Two AA cells stand side by side in a toy's battery bay, one up and one down. At one end of the bay a single piece must join them in series. Sizes are in mm, from the middle of the bay's end, at the top of the pads on its floor.

- Cell axes: 7.35 either side, 6.2 above the pads.
- One cell touches with its plus pip. The other presses through a small coil spring that is soldered on, with about 5 N.
- Current: 0.45 A at work, 1.15 A for a moment.
- The bay is 29.8 wide with corners of 0.75 radius, and 13.9 deep above the pads.
- Two slots, 2.52 × 0.52, go through pads and floor at 11 either side, 2.3 deep in all.
- Ribs 2 high stand 0.61 from the bay's end, outward from 13.35 either side.
- It must stay in when the cells are out.
- Yearly need: 100,000.

A flat strip does the whole job. Mild steel DC01, 0.46 thick, is blanked and nickel plated: it solders well to the spring, and its resistance between the cells is under a milliohm, so copper alloy would bring nothing.

- The plate is 28.3 wide. That keeps it out of the bay's rounded corners, and lets the ribs lap each edge by 0.8.
- It is 11 high, so it covers the pip and the spring, both centred 6.2 up.
- Two tags, 2.4 wide and 5.2 long, pass through the slots. After fitting they are bent over by 45° behind the floor, which locks the plate without glue or screws.

The outer corners have a radius of 0.8, so they neither cut fingers nor scrape the bay.

CAD program (CadQuery, mm):

```python
"""Bridge contact, drawn with its tags bent over.

x runs across the bay from its middle, and y up from the top of the pads. The cells' side is z = 0; the back, at z = 0.46, lies on the bay's end.
"""

import math
import cadquery as cq

WALL = 1.5
COVE = WALL / 2
CONTACT_THICK, CONTACT_HIGH, CONTACT_TAG, CONTACT_TAG_U = 0.46, 11, (2.4, 5.2), 11
TAG_BEND = 45
TAG_BEND_R = 0.5
BAY_HALF = 14.9
BAY_WALL = 1.3
CONTACT_SEAT = 1  # pads round the tags' slots hold the contacts above the bay's rounded corners
TAG_SHANK = BAY_WALL + CONTACT_SEAT


def slab(u0, u1, v0, v1, h0, h1):
    return cq.Workplane("XY").box(u1 - u0, v1 - v0, h1 - h0, centered=False).translate((u0, v0, h0))


def contact_outline(bridge):
    """Corners (u, v, radius) of a flat contact for one cell, or of the bridge across both. Its tags go through the bay's floor."""
    u0, u1, long = (COVE - BAY_HALF if bridge else 0.9), BAY_HALF - COVE, CONTACT_TAG[1]
    tags = [(u + s * CONTACT_TAG[0] / 2, v, r) for u in (-CONTACT_TAG_U, CONTACT_TAG_U) if u > u0
            for s, v, r in ((-1, 0, 0.25), (-1, -long, 0.6), (1, -long, 0.6), (1, 0, 0.25))]
    return [(u0, 0, 0.8), *tags, (u1, 0, 0.8), (u1, CONTACT_HIGH, 0.8), (u0, CONTACT_HIGH, 0.8)]


def contact_blank(corners):
    plate = cq.Workplane("XY").polyline([c[:2] for c in corners]).close().extrude(CONTACT_THICK)
    for u, v, r in corners:
        plate = plate.edges("|Z").edges(cq.selectors.NearestToPointSelector((u, v, CONTACT_THICK / 2))).fillet(r)
    return plate


corners = contact_outline(True)

blank = contact_blank(corners)
bent = math.radians(TAG_BEND) * (TAG_BEND_R + CONTACT_THICK / 2)

plate = blank.cut(slab(-20, 20, -10, -TAG_SHANK, -1, 1))
bends = (
    cq.Workplane("XZ", origin=(0, -TAG_SHANK, 0))
    .pushPoints([(-CONTACT_TAG_U, CONTACT_THICK / 2), (CONTACT_TAG_U, CONTACT_THICK / 2)])
    .rect(CONTACT_TAG[0], CONTACT_THICK)
    .revolve(TAG_BEND, (0, -TAG_BEND_R, 0), (1, -TAG_BEND_R, 0))
)
tags = (
    blank.intersect(slab(-20, 20, -10, -TAG_SHANK - bent, -1, 1))
    .translate((0, bent, 0))
    .rotate((0, -TAG_SHANK, -TAG_BEND_R), (1, -TAG_SHANK, -TAG_BEND_R), TAG_BEND)
)

result = plate.union(bends).union(tags)
```
